- Rear shell of a busbar base, 90 mm wide; carries it, with 2 kg of starters, on the cabinet rail. Datum: x from the middle, z from the underside, d forward from the back.
- Rail: IEC 60715, 35 wide, 1 mm lips, centre z 48.8, lip face d 4.6.
- Alternative: M4 screws, x ±37.5, z 12.5 and 57.5.
- Three live bars, 82 long, 2 high, d 4 to 14, at z 78, 91, 104; faults push them with 1.5 N/mm.
- Right side: plug bridges need 3 mm slots at bar height, ahead of d 17.5. A 12 mm finger must not touch copper. An end cover's jaws snap behind the middle bar and reach back to d 2.2.
- Front shell meets it at d 17.5, held by three 2.9 x 13 tapping screws: x ±22.5, z 65, and x -7, z 110.3. It has an open port at each side for the bar ends.
- Its two socket hoods, 24.4 wide, x ±22.5, reach from z 113 to 128.3. Each holds three copper blades, 7.5 apart, on risers with their backs at d 23.8; a connector pushes on them.
- Two latches, 7 wide, x -17.5 and 27.5, slide 2.5 down; 6 mm coil springs stand on z 23.3.
- Left wall takes the infeed column's three T-keys, z 28.6, 43.4, 66.6: heads 5.8, stems tapering from 2.0 at d 17.5 to 1.84 at d 8.
- Left side: a copper link, 2 thick, lies on top of each bar and leaves through the wall ahead of d 8.
- Contactor feet: four hooked slots, 3.7 wide, in the bottom edge.
- 50,000 a year.

The shell must insulate, resist flame and carry load at the rail, so it is PA6-GF30 V0, injection moulded and drawn front to back. Only the 1 mm nick low in the right wall, d 14 to 16, needs a small slide.

Four hooks, 13 mm wide, reach 2 mm behind the upper lip. Their slot tapers from 1.4 to 1.1 mm, which takes most of the play from a 1 mm lip. Windows in the floor let the mould form them without slides.

Nothing stands behind the back, so the base sits flat on a bare wall for the M4 screws. A tab that props the foot within 0.5 mm of the panel behind a 7.5 mm deep rail would hold it 2.4 mm off that wall. On the rail the foot does without one: the 0.1 mm of play left at the hooks tips it back by only 0.1 x 31 / 35 = 0.09 mm.

Each bar has its own trough, with 1.4 mm walls between phases. Three cross walls with 2.4 mm notches leave spans of 31.5 mm, so a fault bends the bar to 1.5 x 31.5² / 8 / 6.67 = 28 MPa.

On the right a guard wall rises to d 24.9, with a 3 mm slot for each bridge. It leaves cells 8.7 mm wide, which stop a 12 mm finger ahead of the bars.

Small ramps behind the left wall draw the T-keys tight. The thick foot is cored from behind to keep its walls even.

The part in FreeCAD (millimetres):

```python
"""Carrier. Depth d runs forward along -Y; x and z are the model's own."""

import math

import FreeCAD as App
import Part
from FreeCAD import Vector

DRAFT, WALL, RIB, BLEND, SMALL_R = 0.5, 1.8, 1.4, 0.4, 0.6
PLAY, METAL_PLAY = 0.2, 0.35  # between mouldings, and round stamped or welded metal
HALF, TOP, HEIGHT = 44.8, 113.3, 128.3
WIDTH, INSIDE, ACROSS = (-HALF, HALF), (WALL - HALF, HALF - WALL), (-HALF - 1, HALF + 1)
SPLIT_D, FACE_D, DECK_D = 17.5, 31, 32.5
APRON_Z = 6.6
FOOT_Z = 23.3
DECK_Z = 69.8
STATIONS = (-22.5, 22.5)
SLOPE_D, SLOPE_Z = 2.9, 93.3
ROOM_X, ROOM_Z = 32.2, (71.8, 111.5)  # bar room
PORT_X = ROOM_X + RIB
MOUTH_Z, BARRIER_D = (75, 109.8), 24.9  # side mouth of a port and walls between its bar ends
SHROUD_X, BRIDGE_SLOT = 42.3, 3  # finger guard beside the bar ends, slotted for the expansion plug
STAY_X, STAY_D = (39, 43.2), 19.7  # stay under the right port's top wall
FIX_X, FIX_Z, FIX_D, FIX_HOLE, FIX_RECESS = 37.5, (12.5, 57.5), (16.5, 20.5), 4.5, 9  # M4 screws on 75 x 45
GROOVE_Z, GROOVE_W, GROOVE_D, GROOVE_DEEP = (27, 68.3), 2.2, (5.2, 27), 1
NICK_Z, NICK_D = (4, 14), (14, 16)
RAIL_Z = HEIGHT - 79.5
RECESS = 35.3
SEAT_D = 4.6
RAIL_LOW, RAIL_HIGH, FLOOR_D = RAIL_Z - RECESS / 2, RAIL_Z + RECESS / 2, SEAT_D + WALL
RAIL_LEAD = (2, 2.8)  # lets the lower lip swing in
HOOK_X, HOOK_W, HOOK_Z, HOOK_D, HOOK_ROOT_D = (-32.5, -12.5, 12.5, 32.5), 13, 64.4, (1.2, 3.2), 3.5
LATCH_X = [x + 5 for x in STATIONS]
NOTCH_W, NOTCH_Z = 9, 8
SLOT = [(11.3, -1), (11.3, 5.9), (15.6, 5.9), (15.6, 2.9), (15, 2.9), (15, -1)]  # x from a station, z
SLOT_D = 19
FOOT_CELLS = ((-31, -23.3), (-11.7, -1), (1, 10.4), (12.4, 21.7))
SOLE_CELLS, CORNER_CELL = ((-31.8, -24), (-5.2, -1), (1, 5.2), (13.2, 21)), (39.9, 42.8)
CHANNEL_W = 7.6
STEM_D = (FLOOR_D + PLAY, 12.6)
LUG_H = 4
NOSE_Z = 27
COIL_FITTED = 28
LUG_Z = FOOT_Z + COIL_FITTED
HOOD_W = 24.4
HOOD_Z = 113
HOOD_BACK = 15.4
HOOD_EDGE = 0.8
POLE = 7.5
POLES = (-POLE, 0, POLE)
GUSSET_X, GUSSET_Z = 9.7, 125.7
PAD_Z = (116, 121)
COPPER = 2
PHASE = 13
BAR_Z = [104 - k * PHASE for k in range(3)]
BAR_HALF, BAR_D = 41, (4, 14)
RISER_D = (23.8, 28.8)
TAIL_D = (8, 17.3)
KEYS = (28.6, 43.4, 66.6)
KEY_D = (8, 28.5)
KEY_HEAD = 5.8
KEY_SLOTS = (2.15, 2.5)
KEY_PAD = 0.3
KEY_RIBS = (32.4, 39.6, 48.6)  # back the shells' side wall between the key slots
LONG = 13
GRIP = 5
PILOT, CLEAR, SCREW_BOSS = 2.4, 3.2, 6.2
SCREWS = [(STATIONS[0], 65, 26.5), (STATIONS[1], 65, 26.5), (-7, 110.3, SPLIT_D + GRIP)]
SHIELD_W, SHIELD_Z = 9.4, (105.6, 107)  # keeps 8 of air between the top screw and bar L1


def about(middle, width):
    return middle - width / 2, middle + width / 2


def inset(span, by):
    return span[0] + by, span[1] - by


def both(span):
    return (-span[1], -span[0]), span


def rect(depths, zs):
    return [(depths[0], zs[0]), (depths[1], zs[0]), (depths[1], zs[1]), (depths[0], zs[1])]


def front(points, depth):
    """Points (x, z) at a depth."""
    return [Vector(x, -depth, z) for x, z in points]


def side(points, x):
    """A closed outline through points (depth, z) at an x."""
    return Part.makePolygon([Vector(x, -d, z) for d, z in points + points[:1]])


def lean(run, angle=DRAFT):
    """How far a drafted wall moves in over a run."""
    return abs(run) * math.tan(math.radians(angle))


def rounded(xs, zs, depth, r):
    """The outline of a rectangle with round corners."""
    (x1, x2), (z1, z2) = xs, zs
    k = r * (1 - math.sqrt(0.5))
    p = front([(x1, z1 + r), (x1 + k, z1 + k), (x1 + r, z1),
               (x2 - r, z1), (x2 - k, z1 + k), (x2, z1 + r),
               (x2, z2 - r), (x2 - k, z2 - k), (x2 - r, z2),
               (x1 + r, z2), (x1 + k, z2 - k), (x1, z2 - r)], depth)
    edges = []
    for i in range(0, 12, 3):
        edges.append(Part.Arc(p[i], p[i + 1], p[i + 2]).toShape())
        edges.append(Part.makeLine(p[i + 2], p[(i + 3) % 12]))
    return Part.Wire(edges)


def block(xs, zs, depths, r=0, angle=DRAFT):
    """A rectangle, drafted from the first depth to the second."""
    by = lean(depths[1] - depths[0], angle)
    far_xs, far_zs = inset(xs, by), inset(zs, by)
    if r:
        return Part.makeLoft([rounded(xs, zs, depths[0], r), rounded(far_xs, far_zs, depths[1], r - by)], True, True)
    ends = sorted([(-depths[0], xs, zs), (-depths[1], far_xs, far_zs)])
    (y1, (x1, x2), (z1, z2)), (y2, (x3, x4), (z3, z4)) = ends
    return Part.makeWedge(x1, y1, z1, z3, x3, x2, y2, z2, z4, x4)


def peg(at, diameter, depths, angle=DRAFT):
    """A circle, drafted from the first depth to the second."""
    run = depths[1] - depths[0]
    r = diameter / 2
    return Part.makeCone(r, r - lean(run, angle), abs(run), Vector(at[0], -depths[0], at[1]), Vector(0, -run, 0))


def u_outline(at, r, run, depth):
    """A circle drawn out to a U along x; run is negative to the left."""
    x, z = at
    a, b, c, d, e = front([(x, z - r), (x - math.copysign(r, run), z), (x, z + r), (x + run, z + r), (x + run, z - r)], depth)
    return Part.Wire([Part.Arc(a, b, c).toShape(), Part.makeLine(c, d), Part.makeLine(d, e), Part.makeLine(e, a)])


def u_peg(at, diameter, depths, run):
    """A U, drafted from the first depth to the second."""
    by = lean(depths[1] - depths[0])
    near = u_outline(at, diameter / 2, run, depths[0])
    far = u_outline(at, diameter / 2 - by, run - math.copysign(by, run), depths[1])
    return Part.makeLoft([near, far], True, True)


def profile(points, xs):
    """A side profile, extruded from the first x to the second."""
    return Part.Face(side(points, xs[0])).extrude(Vector(xs[1] - xs[0], 0, 0))


def hood_section(x, depth, by=0):
    """The outline of a hood, moved in by an amount."""
    half, low, top = HOOD_W / 2 - by, HOOD_Z + by, HEIGHT - by
    edge = HOOD_EDGE - (2 - math.sqrt(2)) * by
    points = [(x - half, low), (x + half, low), (x + half, top - edge),
              (x + half - edge, top), (x - half + edge, top), (x - half, top - edge)]
    return Part.makePolygon(front(points + points[:1], depth))


foot = block(WIDTH, (0, FOOT_Z), (SPLIT_D, DECK_D))
foot = foot.makeFillet(BLEND, [e for e in foot.Edges if e.CenterOfMass.y < 0.01 - DECK_D])
carrier = block(WIDTH, (0, TOP), (SPLIT_D, 0)).fuse(foot).removeSplitter()
carrier = carrier.cut([
    block(ACROSS, (-1, APRON_Z), (DECK_D, FACE_D)),
    profile([(0, SLOPE_Z), (SLOPE_D, TOP), (0, TOP)], ACROSS),
])

# Rail channel and four tapered hooks, each moulded through a window in the floor
carrier = carrier.cut([
    profile([(0, RAIL_LOW - RAIL_LEAD[1]), (RAIL_LEAD[0], RAIL_LOW), (SEAT_D, RAIL_LOW), (SEAT_D, DECK_Z - PLAY), (0, DECK_Z)], ACROSS),
    block(INSIDE, (FOOT_Z, DECK_Z), (SPLIT_D, FLOOR_D)),
])
for x in HOOK_X:
    carrier = carrier.fuse(block(about(x, HOOK_W), (HOOK_Z, ROOM_Z[0]), (FLOOR_D, 0)))
    carrier = carrier.cut(block(about(x, HOOK_W), (HOOK_Z, RAIL_HIGH), (FLOOR_D, HOOK_D[1])))
    carrier = carrier.fuse(profile([(HOOK_D[1], HOOK_Z + PLAY), (HOOK_ROOT_D, RAIL_HIGH), (HOOK_D[1], RAIL_HIGH)], about(x, HOOK_W - RIB)))
    carrier = carrier.cut(block(about(x, HOOK_W - 2 * RIB), (RAIL_HIGH + RIB, DECK_Z - PLAY), (FLOOR_D, HOOK_D[1])))
carrier = carrier.cut(profile([(0, DECK_Z), (HOOK_D[0], HOOK_Z), (0, HOOK_Z)], ACROSS)).removeSplitter()

# A trough for each bar, with three notched cross walls, a mouth on the left and a finger guard on the right
cuts = []
for z in BAR_Z:
    low = ROOM_Z[0] if z == BAR_Z[2] else z - (PHASE - RIB) / 2
    high = ROOM_Z[1] if z == BAR_Z[0] else z + (PHASE - RIB) / 2
    for xs in both((RIB / 2, ROOM_X)) + both((PORT_X, SHROUD_X)):
        cuts.append(block(xs, (low, high), (SPLIT_D, BAR_D[0] if z > SLOPE_Z else WALL)))
    cuts.append(block((ACROSS[0], -FIX_X), (max(low, MOUTH_Z[0]), min(high, MOUTH_Z[1])), (SPLIT_D, TAIL_D[0] - METAL_PLAY)))
    cuts.append(block((-BAR_HALF, BAR_HALF), about(z, COPPER + 2 * PLAY), (SPLIT_D, BAR_D[0])))
carrier = carrier.cut(cuts).removeSplitter()
carrier = carrier.fuse(block((SHROUD_X, HALF), inset(MOUTH_Z, PLAY), (SPLIT_D, BARRIER_D)))
carrier = carrier.cut([block((BAR_HALF, ACROSS[1]), about(z, BRIDGE_SLOT), (BARRIER_D, SPLIT_D)) for z in BAR_Z])
walls = [block((PORT_X + PLAY, HALF), about(z + PHASE / 2, RIB), (SPLIT_D, BARRIER_D)) for z in BAR_Z[1:]]
walls.append(block(inset(STAY_X, -BLEND), (MOUTH_Z[1] - PLAY, TOP - 1), (BAR_D[0], SPLIT_D)))
walls.append(block(STAY_X, (MOUTH_Z[1], ROOM_Z[1] - PLAY), (SPLIT_D, STAY_D)))
carrier = carrier.fuse(walls).removeSplitter()

# Backs of the hoods, on gussets
backs = []
for station in STATIONS:
    far = hood_section(station, HOOD_BACK, lean(HOOD_BACK - SPLIT_D))
    backs.append(Part.makeLoft([hood_section(station, SPLIT_D), far], True, True))
    for x in (-GUSSET_X, 0, GUSSET_X):
        backs.append(block(about(station + x, RIB), (TOP - 1, GUSSET_Z), (HOOD_BACK, SLOPE_D)))
    for x in POLES:  # pads take the connector's push off the blades
        backs.append(block(about(station + x, RIB), PAD_Z, (SPLIT_D, RISER_D[0] - METAL_PLAY)))
carrier = carrier.fuse(backs).removeSplitter()
carrier = carrier.cut(profile([(SLOPE_D, TOP), (HOOD_BACK, GUSSET_Z), (SLOPE_D, GUSSET_Z)], ACROSS))

# Screw bosses and wall fixings
bosses, cuts = [], []
for x, z, seat in SCREWS[:2]:
    bosses.append(peg((x, z), SCREW_BOSS, (FLOOR_D, seat - GRIP)))
    cuts.append(peg((x, z), PILOT, (seat - GRIP, seat - LONG - 1)))
    cuts.append(peg((x, z), CLEAR, (SEAT_D, seat - LONG - 1 - WALL)))
x, z, seat = SCREWS[2]
bosses.append(block(about(x, SCREW_BOSS), (sum(SHIELD_Z) / 2, TOP - 1), (BAR_D[0], SPLIT_D)))
bosses.append(block(about(x, SHIELD_W), SHIELD_Z, (BAR_D[0], seat - WALL - PLAY)))
cuts.append(peg((x, z), PILOT, (SPLIT_D, FLOOR_D)))
for x, run in ((-FIX_X, -FIX_RECESS), (FIX_X, FIX_RECESS)):
    cuts.append(u_peg((x, FIX_Z[0]), FIX_RECESS, (DECK_D, FIX_D[0]), run))
    bosses.append(peg((x, FIX_Z[1]), FIX_HOLE + 2 * RIB, (FLOOR_D, SPLIT_D)))
    for z in FIX_Z:
        cuts.append(peg((x, z), FIX_HOLE, (SPLIT_D, 0), angle=-DRAFT))
for xs in both((FIX_X - FIX_RECESS / 2 - PLAY, ACROSS[1])):
    cuts.append(block(xs, (0, FIX_Z[0]), (DECK_D, FACE_D)))
carrier = carrier.fuse(bosses).removeSplitter().cut(cuts)

# Latch channels, and hooked slots for contactor bases
cuts, lugs = [], []
for x in LATCH_X:
    cuts.append(block(about(x, NOTCH_W), (-1, NOTCH_Z), (DECK_D, 0), SMALL_R))
    cuts.append(block(about(x, CHANNEL_W), (0, RAIL_LOW + PLAY / 2), (0, STEM_D[1] + PLAY)))
    for x1, x2 in both((CHANNEL_W / 2, CHANNEL_W / 2 + RIB)):
        lugs.append(block((x + x1, x + x2), (FOOT_Z - 1, LUG_Z + LUG_H), (FLOOR_D, SPLIT_D - PLAY)))
carrier = carrier.cut(cuts).fuse(lugs).removeSplitter()
slots = []
for x in STATIONS:
    for x1, x2 in both((SLOT[0][0], SLOT[5][0])):
        slots.append(block((x + x1, x + x2), (SLOT[0][1], SLOT[1][1]), (FACE_D, SLOT_D)))
    for x1, x2 in both((SLOT[1][0], SLOT[2][0])):
        slots.append(block((x + x1, x + x2), (SLOT[3][1], SLOT[2][1]), (FACE_D, SLOT_D)))
carrier = carrier.cut(slots).removeSplitter()

# The foot is cored from behind
cells = []
for xs in FOOT_CELLS + tuple(about(x, CHANNEL_W) for x in LATCH_X):
    cells.append(block(xs, (NOTCH_Z + RIB, FOOT_Z - WALL), (0, DECK_D - WALL), SMALL_R if xs in FOOT_CELLS else 0))
for xs in SOLE_CELLS:
    cells.append(block(xs, (WALL, NOTCH_Z), (0, FACE_D - WALL), SMALL_R))
for x in STATIONS:
    for x1, x2 in both((SLOT[1][0], SLOT[2][0])):
        cells.append(block((x + x1, x + x2), (WALL, NOTCH_Z - RIB), (0, SLOT_D - WALL), SMALL_R))
fixing_cells = both((FIX_X - FIX_RECESS / 2, INSIDE[1]))
for xs, corner in zip(fixing_cells, both(CORNER_CELL)):
    cells.append(block(xs, (NOTCH_Z, FOOT_Z - WALL), (0, FIX_D[0] - 3)))
    cells.append(block(xs, (FIX_Z[0] + FIX_RECESS / 2 + RIB, FOOT_Z - WALL), (0, DECK_D - WALL)))
    cells.append(block(corner, (WALL, NOTCH_Z - RIB), (0, FACE_D - 2 * WALL), SMALL_R))
for xs in FOOT_CELLS + fixing_cells:
    cells.append(block(xs, (FOOT_Z, NOSE_Z), (0, SEAT_D), SMALL_R))
carrier = carrier.cut(cells).removeSplitter()

# Key grooves on the right, and on the left slots for the column's keys, with ramps that draw them tight
ramps = [block((INSIDE[0] - 1, INSIDE[0] + KEY_PAD), about(z, KEY_HEAD), (FLOOR_D, SPLIT_D), angle=4 * DRAFT) for z in KEYS]
ribs = [block((INSIDE[0] - 1, -FIX_X), about(z, RIB), (FLOOR_D, SPLIT_D)) for z in KEY_RIBS]
carrier = carrier.fuse(ramps + ribs).removeSplitter()
cuts = [block((HALF - GROOVE_DEEP, ACROSS[1]), about(z, GROOVE_W), (SPLIT_D, GROOVE_D[0])) for z in GROOVE_Z]
cuts += [block((ACROSS[0], INSIDE[0] + 1), about(z, KEY_SLOTS[0]), (SPLIT_D, KEY_D[0])) for z in KEYS]
by = lean(GROOVE_DEEP)
cuts.append(Part.makeLoft([
    side(rect(NICK_D, NICK_Z), HALF),
    side(rect(inset(NICK_D, by), inset(NICK_Z, by)), HALF - GROOVE_DEEP),
], True, True))

result = carrier.cut(cuts).removeSplitter()
Part.show(result)
```
